Two M5 screws hold a flag pole's foot on the side of a delivery robot. They pass through a plastic shell only 3 mm thick, and their heads would pull into it. We need something between the heads and the shell's flat inner face.

Datum: the midpoint between the screws. They lie on a horizontal line, 18 mm to each side. Outside, the foot seals on the shell with a ring of 58 mm inside diameter, centred 5 mm above the datum, so the shell must stay flat there. Inside, a bonded fastener with a 32 mm head sits 48 mm forward and 10 mm up.

A gust on the flag pulls about 50 N on each screw, on top of the tightening force. The place is dry. 150 a year.

The screws' pull has to spread over soft plastic, so this is a flat backing plate: 2 mm 5052 aluminium, laser cut and tumbled, with no bends. Aluminium needs no coat in the dry interior.

It measures 56 mm along the shell and 60 mm high, close to the seal ring's 58 mm. The shell is thus backed over most of the area inside the ring and stays flat when the screws are tightened. Each 9.5 mm screw head alone would press on a narrow rim round its hole.

Forward, the 28 mm half length leaves 4 mm to the head of the bonded fastener, whose edge lies 32 mm away. The two holes are 5.5 mm, 36 mm apart, and the corners have an 8 mm radius so that they do not dig into the shell.

The part in FreeCAD (millimetres):

```python
"""Flag plate."""

import FreeCAD as App
import Part
from FreeCAD import Vector

MOUNT_PITCH = 36
SHEET_T = 2
CLEAR = {3: 3.4, 4: 4.5, 5: 5.5, 6: 6.6, 8: 9}
Z = Vector(0, 0, 1)
SIDES = (1, -1)


def rounded_plate(w, h, r, t):
    plate = Part.makeBox(w, h, t, Vector(-w / 2, -h / 2, 0))
    corners = [
        e for e in plate.Edges
        if e.BoundBox.ZLength > t / 2
    ]
    return plate.makeFillet(r, corners)


def rods(points, way, d, length):
    return [Part.makeCylinder(d / 2, length, Vector(*p), way) for p in points]


plate = rounded_plate(56, 60, 8, SHEET_T)
holes = rods([(s * MOUNT_PITCH / 2, 0, 0) for s in SIDES], Z, CLEAR[5], SHEET_T)

result = plate.cut(holes)
Part.show(result)
```
